A reception robot's arms don't move; they bend forward at the elbow, with the hands at a fixed place. This part runs from elbow to wrist and serves the left and right arm alike, 300 a year. Datum: the middle of the upper arm's flat lower end, z up, y to the rear.

- Upper arm's end: an oval of 70 mm across and 76 mm fore and aft, hollow, with a 20 mm dowel that stands out 15 mm.
- Hand: starts at y = -162, z = -58, as an oval of 46 x 44 mm with a stub of 20 mm diameter and 8 mm length. Its axis points forward and 16 degrees up.
- Both joints are permanent.
- Visitors see it from the side and touch it, so no seams or sharp edges. Keep it light.

A closed, curved and hollow body without a joint is just what rotomoulding makes. The mould's parting line is sanded flush before painting. Two formed halves would leave a joint line along the arm, and a solid print would be heavy and slow. PA6 with a 3 mm wall is tough enough to be grabbed, and takes gloss paint.

The body leaves the elbow as the upper arm's own oval, sinks about 80 mm while it turns forward, and tapers to the hand's size at the wrist. It is symmetrical left to right, so one tool serves both arms.

Both ends are cut flat, square to their neighbours, to give a face for glue. Their edges are rounded to 6 mm, which lets the powder fill them and leaves a soft groove at the elbow in place of a visible step. At the wrist the joint as drawn misses this: the hand's rim is square and stands about 6 mm out over the forearm's flat, as a step with a sharp edge. So the hand's designer is asked to round that rim to 3 mm, which must be done before the hand is made, and will make the groove soft there too. The hand's 3 mm wall allows this, and its flat, then still about 40 x 38 mm, covers the forearm's whole face for glue. In each end a 20.2 mm hole, drilled in a jig, takes the dowel or the hand's stub with 0.1 mm of glue all round. These centre both joints while the glue cures, but they are round and let the parts turn: 1 degree at the elbow moves the wrist 2.8 mm sideways. So a jig holds upper arm, forearm and hand in line until the glue has set.

CAD program (CadQuery, mm):

```python
"""Forearm."""

import math
import cadquery as cq

FOREARM_ROWS = ((0, 10, 35, 38, 0), (0, -25, 35, 38, 10), (-16, -65, 34, 37, 50), (-58, -80, 33, 34, 88), (-110, -72, 28, 28, 104), (-169, -56, 22, 21, 106))
WALL = 3
BOND = 0.1
EDGE_R = 6
ARM_SWING = 7
DOWEL = (20, 1.5, 30)
WRIST_Y, WRIST_Z = -162, -58
SCREEN_LEAN = 9


def sind(angle):
    return math.sin(math.radians(angle))


def cosd(angle):
    return math.cos(math.radians(angle))


def batten(rows):
    """A fair curve (natural cubic spline) through the rows: gives the row at any share of its length."""
    steps = [math.dist(a[:3], b[:3]) for a, b in zip(rows, rows[1:])]
    run = [sum(steps[:k]) for k in range(len(rows))]
    bows = [[0] * len(rows[0]) for _ in rows]
    for _ in range(30):
        for k in range(1, len(rows) - 1):
            g, h = steps[k - 1], steps[k]
            bows[k] = [(6 * ((c - b) / h - (b - a) / g) - g * p - h * q) / (2 * (g + h)) for a, b, c, p, q in zip(*rows[k - 1:k + 2], bows[k - 1], bows[k + 1])]

    def row(share):
        k = min(max(sum(r <= share * run[-1] for r in run) - 1, 0), len(steps) - 1)
        t = (share * run[-1] - run[k]) / steps[k]
        return [(1 - t) * a + t * b - t * (1 - t) * steps[k] ** 2 * ((2 - t) * p + (1 + t) * q) / 6 for a, b, p, q in zip(rows[k], rows[k + 1], bows[k], bows[k + 1])]
    return row


def oval(turn, fullness):
    r = (abs(cosd(turn)) ** fullness + abs(sind(turn)) ** fullness) ** (-1 / fullness)
    return r * cosd(turn), r * sind(turn)


forearm_row = batten(FOREARM_ROWS)


def forearm_form(share, turn):
    y, z, wide, deep, elbow = forearm_row(share)
    u, v = oval(turn + 135, 2.2)
    return cq.Vector(-wide * u, y + deep * v * cosd(elbow), z - deep * v * sind(elbow))


SECTIONS = {forearm_form: (14, 16)}


def skin(form, inset=0):
    """The solid lofted through a form's sections; with an inset, the room that lies so far under its surface."""
    count, around = SECTIONS[form]
    sections = []
    for i in range(count):
        s, points = i / (count - 1), []
        for t in (360 * j / around for j in range(around)):
            out = (form(s, t + 0.1) - form(s, t - 0.1)).cross(form(s + 0.001, t) - form(s - 0.001, t)).normalized()
            points.append(form(s, t) - out * inset)
        if i in (0, count - 1):  # the ends stay flat
            way = (form(s, 120) - form(s, 0)).cross(form(s, 240) - form(s, 0)).normalized()
            level = sum(p.dot(way) for p in points) / around
            points = [p + way * (level - p.dot(way)) for p in points]
        edge = cq.Edge.makeSpline(points, periodic=True, parameters=list(range(around + 1)))
        sections.append(cq.Wire.assembleEdges([edge]))
    return cq.Solid.makeLoft(sections)


WRIST_TILT = 90 - SCREEN_LEAN - ARM_SWING
ELBOW = cq.Plane(origin=(0, 0, 0), xDir=(1, 0, 0), normal=(0, 0, 1))
WRIST = cq.Plane(origin=(0, WRIST_Y, WRIST_Z), xDir=(1, 0, 0), normal=(0, -sind(WRIST_TILT), cosd(WRIST_TILT)))


def forearm_body(inset=0):
    """A rotomoulded body with the edges of its flat ends rounded."""
    body = cq.Workplane(obj=skin(forearm_form, inset))
    for end in (ELBOW, WRIST):
        body = body.cut(cq.Workplane(end).workplane(offset=-inset).rect(100, 100).extrude(50 + inset))
    return body.faces("%PLANE").edges().fillet(EDGE_R - inset)


arm = forearm_body().cut(forearm_body(WALL))
for end in (ELBOW, WRIST):
    arm = arm.cut(cq.Workplane(end).circle(DOWEL[0] / 2 + BOND).extrude(-2 * WALL))

result = arm
```
